In the wheel drive of a household robot, a compound gear takes the motor's motion and passes it on at the first reduction, 3.83:1. It turns freely on a fixed 2 mm steel pin, between two bosses 9.4 mm apart. Measured from the inboard boss, a brass pinion of 12 teeth, module 0.5, shifted by +0.3, covers the first 4.7 mm, at 14.5 mm centre distance. On the other side, at 18.9 mm, a nylon wheel of 51 teeth, module 0.6, shifted by −0.3, lies from 5.4 to 9.2 mm; the nylon wheel's own pinion, 11.7 mm across, fills the space below it. The motor gives up to 13 mN m, and this gear runs at about 930 rpm. The box is closed. Yearly need: 40,000.

A ratio of 3.83 against 12 teeth means 46 teeth on the large side, and 18.9 mm against 51 teeth leaves 12 on the small one. Both get the opposite shift of their partners, so the centre distances stay standard and the small pinion keeps thick roots.

Acetal runs well on both brass and nylon, and moulding makes both sets of teeth in one shot. The torque here reaches 13 × 3.83 = 50 mN m, or 14 N at the pinion's 3.6 mm pitch radius. Over the 3.8 mm in mesh, with a form factor of about 0.3, that is some 20 MPa at the root, which acetal carries.

The wheel is 3 mm wide and the pinion 6 mm long, 9 mm together, which leaves 0.2 mm of play at each end. The bore is 2.15 mm, free on the pin. A recess 1 mm deep in the wheel's face saves material and leaves a 6 mm hub as the thrust face.

The model, in CadQuery:

```python
"""First gear. z points outboard along the pin; the inboard boss ends at z = 4.8."""

import math
import cadquery as cq

STAGES = [(0.5, 12, 46), (0.6, 12, 51), (0.8, 12, 48)]
SHIFT, BACKLASH = 0.3, 0.09  # in modules, for each gear
GEAR_Z1 = 14
GEAR_BORE = 2.15
FIRST_Z = 5
FIRST_FACE = 3


def teeth(module, count, shift, z):
    """Involute teeth of 20 degrees. A pinion has a tooth on +x, a wheel a gap on -x."""
    pressure = math.radians(20)
    involute = lambda a: math.tan(a) - a
    base, tip, root = module * count / 2 * math.cos(pressure), module * (count / 2 + 1 + shift), module * (count / 2 - 1.25 + shift)
    half = lambda r: (math.pi / 2 + 2 * shift * math.tan(pressure) - BACKLASH) / count + involute(pressure) - involute(math.acos(min(base / r, 1)))
    on = lambda r, a: (r * math.cos(a), r * math.sin(a))
    middle = (base + tip) / 2
    pitch = 2 * math.pi / count
    start = 0 if shift > 0 else math.pi + pitch / 2

    outline = cq.Workplane("XY", origin=(0, 0, z)).moveTo(*on(root, start - half(root)))
    for k in range(count):
        a = start + k * pitch
        outline = (
            outline.lineTo(*on(base, a - half(base)))
            .threePointArc(on(middle, a - half(middle)), on(tip, a - half(tip)))
            .threePointArc(on(tip, a), on(tip, a + half(tip)))
            .threePointArc(on(middle, a + half(middle)), on(base, a + half(base)))
            .lineTo(*on(root, a + half(root)))
            .threePointArc(on(root, a + pitch / 2), on(root, a + pitch - half(root)))
        )
    return outline.close()


def pinion_teeth(stage, z):
    return teeth(STAGES[stage][0], STAGES[stage][1], SHIFT, z)


def wheel_teeth(stage, z):
    return teeth(STAGES[stage][0], STAGES[stage][2], -SHIFT, z)


wheel = wheel_teeth(0, FIRST_Z).extrude(FIRST_FACE)
pinion = pinion_teeth(1, FIRST_Z + FIRST_FACE).extrude(GEAR_Z1 - FIRST_Z - FIRST_FACE)
inboard = cq.Workplane("XY", origin=(0, 0, FIRST_Z))
recess = inboard.circle(17 / 2).circle(6 / 2).extrude(1)
bore = inboard.circle(GEAR_BORE / 2).extrude(GEAR_Z1 - FIRST_Z)

result = wheel.union(pinion).cut(recess).cut(bore)
```
